Holds a rover's battery down on its drawer. The two are joined on the bench, then slid under a drive motor.

Datum: middle of the battery's underside, which is the drawer's top face; y to the rear, z up, mm.
- Battery: 260 long (y ±130), 130 high, 6.5 kg.
- Drawer's front wall: outer face at y −133, with two M5 studs pointing forward at x ±13, z 30.
- Drawer's floor: two M5 studs pointing up at x ±13, y 150.5.
- Two foam pads, 46 wide, 40 long and 4 thick, lie on the battery at y ±105 and are to be squeezed to 3.
- A motor passes above at z 138.
- Load: 3 g upwards, 191 N. Dry, dusty.
- The battery is replaced every few years with a spanner.
- 12 a year.

A webbing strap would stretch, and its buckle would need height that is not there: only 8 mm lies between battery and motor. A hoop of 2 mm 5052 with its underside at z 133 gives the pads their 3 mm and leaves 3 mm under the motor. It is laser cut, 50 mm wide, and bent to a hoop with one foot.

The foot drops over the two floor studs. The front leg is forked with two open slots, so the hoop goes straight down over the forward studs and need not be sprung open.

Each end takes 95.5 N. The front pad's middle is 29 mm from the leg: 2,770 N mm on 33 mm³ gives 83 MPa, and the sheet yields at 193 MPa.

The open slots have a price: only friction under the two front nuts resists lift there. At 0.15 they need 320 N of clamp each. An M5 nut tightened with 2 N m, beyond any locking drag, gives about 2 kN. Each front nut needs an M5 washer, 10 mm across, to keep that clamp: bare, it bears on only 4 mm² beside its 5.5 mm slot, and at 500 MPa it would sink into the sheet. The washer also reaches over the slot's closed end and bears on 35 mm² in all, which brings this down to 57 MPa.

The part in FreeCAD (millimetres):

```python
"""Battery strap. Its front leg forks over the studs in the tray's front wall; the origin is under the battery's middle."""

import FreeCAD as App
import Part
from FreeCAD import Vector

CLEAR = {3: 3.4, 4: 4.5, 5: 5.5, 6: 6.6, 8: 9, 10: 11}  # clearance holes
HALF_L = 290
COVER_T = 2
COVER_PLAY = 0.4  # a side, between the rover's cover and its hull
HULL_T = 2.5
HULL_Y = HALF_L - COVER_T - COVER_PLAY
BATTERY, BATTERY_Y, BATTERY_PLAY = (175, 260, 130), 62, 0.5
STRAP_T, STRAP_W, STRAP_FOOT, STRAP_STUD_X, STRAP_STUD_OUT, STRAP_STUD_UP = 2, 50, 32, 13, 20, 30
PAD_SQUEEZED = 3
TRAY_ENDS = (-BATTERY[1] / 2 - BATTERY_PLAY - HULL_T, HULL_Y - PAD_SQUEEZED - BATTERY_Y)  # from the battery's middle
X = Vector(1, 0, 0)


def strip(points, t, width):
    """Bent sheet, t thick to the left of the line through points (y, z); the inside radius is t."""
    line = [Vector(0, y, z) for y, z in points]
    ways = [(b - a).normalize() for a, b in zip(line, line[1:])]
    lefts = [X.cross(w) for w in ways]
    other = [line[0] + lefts[0] * t, *(p + (a + b) * (t / (1 + a.dot(b))) for p, a, b in zip(line[1:], lefts, lefts[1:])), line[-1] + lefts[-1] * t]
    section = Part.Face(Part.makePolygon(line + other[::-1] + [line[0]]))
    sheet = section.extrude(X * width).translated(X * (-width / 2))
    outside, inside = [], []
    for p, q, a, b in zip(line[1:], other[1:], ways, ways[1:]):
        out, into = (p, q) if a.cross(b).x > 0 else (q, p)
        outside.append(out)
        inside.append(into)
    for corners, radius in ((outside, 2 * t), (inside, t)):
        edges = [e for e in sheet.Edges if any(e.CenterOfMass.distanceToPoint(c) < 0.001 for c in corners)]
        sheet = sheet.makeFillet(radius, edges)
    return sheet


def foot_studs():
    return [(s * STRAP_STUD_X, BATTERY[1] / 2 + BATTERY_PLAY + STRAP_STUD_OUT) for s in (-1, 1)]


def fork_slot(x, y, bottom, end, r):
    """Slot open at the bottom, with its round end about height end, cut towards -y."""
    a, b = Vector(x - r, y, bottom), Vector(x - r, y, end)
    c, d = Vector(x + r, y, end), Vector(x + r, y, bottom)
    outline = Part.Wire([
        Part.LineSegment(a, b).toShape(),
        Part.Arc(b, Vector(x, y, end + r), c).toShape(),
        Part.LineSegment(c, d).toShape(),
        Part.LineSegment(d, a).toShape(),
    ])
    return Part.Face(outline).extrude(Vector(0, -STRAP_T, 0))


front, rear, top, toe = TRAY_ENDS[0], BATTERY[1] / 2 + BATTERY_PLAY, BATTERY[2] + PAD_SQUEEZED, STRAP_STUD_UP - 10
strap = strip([(front, toe), (front, top), (rear, top), (rear, 0), (rear + STRAP_FOOT, 0)], STRAP_T, STRAP_W)
holes = [Part.makeCylinder(CLEAR[5] / 2, STRAP_T, Vector(x, y, 0)) for x, y in foot_studs()]
slots = [fork_slot(s * STRAP_STUD_X, front, toe, STRAP_STUD_UP + 1, CLEAR[5] / 2) for s in (-1, 1)]
strap = strap.cut(holes + slots)

result = strap.removeSplitter()
Part.show(result)
```
